The speed controller of a plug fan with a horizontal shaft sits behind the motor's flat flange and needs a wall round it, tight to IP54, between flange and flat-rimmed lid. The flange, whose rear face is the datum, is 222 mm across, with a centring ring 183.6 mm in diameter and 2 mm high and five M5 threads on a 196 mm circle, one at the bottom; the lid has five 5.5 mm holes on a 246 mm circle, one at the top, the joints get O-rings of 205 × 2.5 and 220 × 2.5 mm, and inside, a 208 mm board and a 214 mm guard that reaches 59.6 mm from the datum go in from the rear. Three M16 × 1.5 cable glands, which stand out 25 mm, point down and 16° to either side, 34 mm behind the datum, and all of it must pass a 285 mm opening; 3,000 a year.

Two sealed joints, three threaded entries and a tight opening call for a casting: A380, die cast with about 1° of draft and faced at both ends.

The wall is about 3.4 mm thick and 60 mm high, just more than the guard needs. Its bore widens from 215 to 217.6 mm, so board and guard drop in from the rear. An inward lip 4.5 mm thick centres on the flange's ring with 0.2 mm all round. Its five screws lie inside the O-ring, so their holes need no seal. The lid's screws go into ears outside the other O-ring.

Both grooves are 1.9 mm deep and squeeze the 2.5 mm cord by 24 %. Their inner walls are 2 % larger than the rings, which therefore cling in place during assembly.

A 3.4 mm wall would give the glands only two turns of thread. Flat pads raise this to about 6.3 mm. They seat the glands at 114.5 mm radius, so the tips reach 139.5 mm and pass the opening by 3 mm.

CAD program (FreeCAD, mm):

```python
"""Controller housing."""

import math

import FreeCAD as App
import Part
from FreeCAD import Vector


def polar(radius, angle, z=0):
    """A placement at radius and angle about z, with its x axis pointing outwards."""
    turn = App.Placement(Vector(0, 0, 0), App.Rotation(Vector(0, 0, 1), angle))
    return turn * App.Placement(Vector(radius, 0, z), App.Rotation())


PLATE_R = 111
LIP_R, LIP_H, CASE_H, CASE_R, EAR_T, DRAFT = 92, 4.5, 60, 118, 10, 1.5
CASE_SCREWS = [polar(98, -90 + 72 * i) for i in range(5)]
COVER_SCREWS = [polar(123, 90 + 72 * i) for i in range(5)]
CASE_SEAL = 205
COVER_SEAL = 220
SEAL_DEPTH = 1.9
STRETCH = 1.02
GLAND_R, GLAND_H, GLAND_ANGLES = 114.5, 34, (-106, -90, -74)  # M16 x 1.5 (EN 60423)
GLAND_TILT = App.Placement(Vector(0, 0, 0), App.Rotation(Vector(0, 1, 0), 90 + DRAFT))
GLANDS = [polar(GLAND_R, a, GLAND_H) * GLAND_TILT for a in GLAND_ANGLES]


def outline(*corners):
    """A face in XY from corners (x, y) or (x, y, fillet), the first one sharp."""
    points = [Vector(c[0], c[1], 0) for c in corners]
    edges = []
    last = points[0]
    for i in range(1, len(corners)):
        p = points[i]
        if len(corners[i]) == 3:
            radius = corners[i][2]
            u = (points[i - 1] - p).normalize()
            v = (points[(i + 1) % len(points)] - p).normalize()
            half = u.getAngle(v) / 2
            start = p + u * (radius / math.tan(half))
            middle = p + (u + v).normalize() * (radius / math.sin(half) - radius)
            end = p + v * (radius / math.tan(half))
            edges.append(Part.LineSegment(last, start).toShape())
            edges.append(Part.Arc(start, middle, end).toShape())
            last = end
        else:
            edges.append(Part.LineSegment(last, p).toShape())
            last = p
    edges.append(Part.LineSegment(last, points[0]).toShape())
    return Part.Face(Part.Wire(edges))


def turned(*corners):
    """A solid of revolution about z from corners (r, z) or (r, z, fillet)."""
    section = outline(*corners)
    # drawn in the YZ plane, so that the seam runs into an ear
    section.Placement = App.Placement(Vector(0, 0, 0), App.Rotation(90, 0, 90))
    return section.revolve(Vector(0, 0, 0), Vector(0, 0, 1), 360)


def seal_groove(bore, face, floor):
    r = STRETCH * bore / 2
    return turned((r - 0.1, face), (r + 0.1, floor, 0.5), (r + 3.3, floor, 0.5), (r + 3.5, face))


def slot(r, z):
    """A slot outline with ends of radius r, one round the cover screw and one centred 10 further in."""
    return Part.Wire([
        Part.LineSegment(Vector(-10, -r, z), Vector(0, -r, z)).toShape(),
        Part.Arc(Vector(0, -r, z), Vector(r, 0, z), Vector(0, r, z)).toShape(),
        Part.LineSegment(Vector(0, r, z), Vector(-10, r, z)).toShape(),
        Part.Arc(Vector(-10, r, z), Vector(-10 - r, 0, z), Vector(-10, -r, z)).toShape(),
    ])


def housing_body():
    body = turned((0, 0), (PLATE_R, 0), (PLATE_R + 1, CASE_H - 5, 1.5), (CASE_R - 0.2, CASE_H - 5), (CASE_R, CASE_H), (0, CASE_H))

    # ears for the cover
    ear = Part.makeLoft([slot(6, CASE_H), slot(6 - EAR_T * math.tan(math.radians(2)), CASE_H - EAR_T)], True, True)
    ears = [ear.transformed(p.toMatrix()) for p in COVER_SCREWS]

    # flat pads that run up into the rim
    pad = outline((GLAND_H - CASE_H + 3, -14), (13, -13, 10), (13, 13, 10), (GLAND_H - CASE_H + 3, 14))
    pad = pad.extrude(Vector(0, 0, -7))
    pads = [pad.transformed(gland.toMatrix()) for gland in GLANDS]

    body = body.multiFuse(ears + pads).removeSplitter()
    body = body.cut(turned((0, 0), (LIP_R, 0), (LIP_R + 0.4, LIP_H), (PLATE_R - 3.4, LIP_H, 1.5), (PLATE_R - 2.2, CASE_H), (0, CASE_H)))
    body = body.cut(seal_groove(CASE_SEAL, 0, SEAL_DEPTH))
    body = body.cut(seal_groove(COVER_SEAL, CASE_H, CASE_H - SEAL_DEPTH))
    return body


housing = housing_body()
case_hole = Part.makeCylinder(5.5 / 2, CASE_H)
cover_hole = Part.makeCylinder(5 / 2, CASE_H)
gland_hole = Part.makeCylinder(16 / 2, 10, Vector(0, 0, 0), Vector(0, 0, -1))
holes = [case_hole.transformed(p.toMatrix()) for p in CASE_SCREWS]
holes += [cover_hole.transformed(p.toMatrix()) for p in COVER_SCREWS]
holes += [gland_hole.transformed(p.toMatrix()) for p in GLANDS]
for hole in holes:
    housing = housing.cut(hole)

result = housing.removeSplitter()
Part.show(result)
```
